- Holds a red pointer module and lets a fitter aim it, so that its spot shows where an invisible laser will mark.
- The pointer is a brass cylinder, 8.9 mm across and 18 mm long, with its wires at the back.
- It faces a block with an 11 mm hole for the pointer. Round that hole, on a 12 mm radius, are three M3 threads: one straight above, two at 120° to it.
- An O-ring, 10 mm inside and 4 mm thick, lies between block and holder as the spring.
- Aim: 3° each way, set once with a hex key and then left alone.
- Room: 19 mm from the block's face to the housing's wall.
- No load but its own weight; inside a closed housing. One a machine, 200 a year.

Three screws pulling against a rubber ring can tip a plate in any direction, so no gimbal or separate springs are needed. The holder is a flat plate, 30 x 28 x 6 mm. With 3.2 mm for the squeezed ring, it stands 9.2 mm off the block, which leaves room for the screw heads and the wires.

The three holes are 3.4 mm. Over 6 mm of thickness, that 0.4 mm of play allows about 3.7° of tilt before a screw binds.

The pointer slides into a 9 mm bore. An M3 set screw from the side edge clamps it and passes clear of the nearest tilting screw. The plate reaches 16 mm above the bore's centre and 12 mm below, which leaves 4 mm of metal beyond the upper screw's centre.

It is milled from 6061, with the edge thread tapped in a jig, and anodised black.

The part in build123d (millimetres):

```python
"""Pointer holder. Three screws tip it on an O-ring, by 3 degrees each way, until the red spot lies on the mark"""

import math
from build123d import *

CLEAR = {3: 3.4, 4: 4.5, 5: 5.5, 6: 6.6, 8: 9, 12: 13.5}
POINTER_D = 9
POINTER_HOLDER = (30, 28, 6)
POINTER_SCREWS = [(12 * math.cos(math.radians(a)), 12 * math.sin(math.radians(a))) for a in (90, 210, 330)]
NORMALS = {"+x": (1, 0, 0), "-x": (-1, 0, 0), "+y": (0, 1, 0), "-y": (0, -1, 0), "+z": (0, 0, 1), "-z": (0, 0, -1)}
PLANES = {"x": Plane.YZ, "y": Plane.XZ, "z": Plane.XY}
DOWN = (Align.CENTER, Align.CENTER, Align.MAX)
CUT = Mode.SUBTRACT


def on(side, at, points=((0, 0),)):
    """Places on the face that looks toward side; a point gives the other two coordinates, in the order x, y, z."""
    k = "xyz".index(side[1])
    return [Plane((*p[:k], at, *p[k:]), x_dir=(0, 1, 0) if k == 0 else (1, 0, 0), z_dir=NORMALS[side]).location for p in points]


def outline(points):
    """A polygon; a third number rounds that corner."""
    with BuildSketch() as sketch:
        Polygon(*[p[:2] for p in points], align=None)
        for x, y, radius in (p for p in points if len(p) == 3):
            fillet(sketch.vertices().sort_by_distance((x, y, 0))[0], radius)
    return sketch.sketch


def rect(u0, u1, v0, v1, radius=None):
    return outline([(*p, radius) if radius else p for p in ((u0, v0), (u1, v0), (u1, v1), (u0, v1))])


def centred(width, height, radius=None, at=(0, 0)):
    return rect(at[0] - width / 2, at[0] + width / 2, at[1] - height / 2, at[1] + height / 2, radius)


def prism(sketch, axis, start, end, mode=Mode.ADD):
    """Extrudes a sketch along an axis, from start to end."""
    way = Vector(NORMALS["+" + axis])
    extrude(Pos(way * start) * (PLANES[axis] * sketch), end - start, dir=way, mode=mode)


def bore(places, d, depth, lead=0):
    with Locations(*places):
        Cylinder(d / 2, depth, align=DOWN, mode=CUT)
        if lead:
            Cone(d / 2, d / 2 + lead, lead, align=DOWN, mode=CUT)


w, h, t = POINTER_HOLDER
with BuildPart() as holder:
    prism(centred(w, h, 3, (0, 2)), "x", 0, t)
    bore(on("+x", t), POINTER_D, t)
    bore(on("+x", t, POINTER_SCREWS), CLEAR[3], t)
    bore(on("+y", w / 2, [(t / 2, 0)]), 3, w / 2)

result = holder.part
```
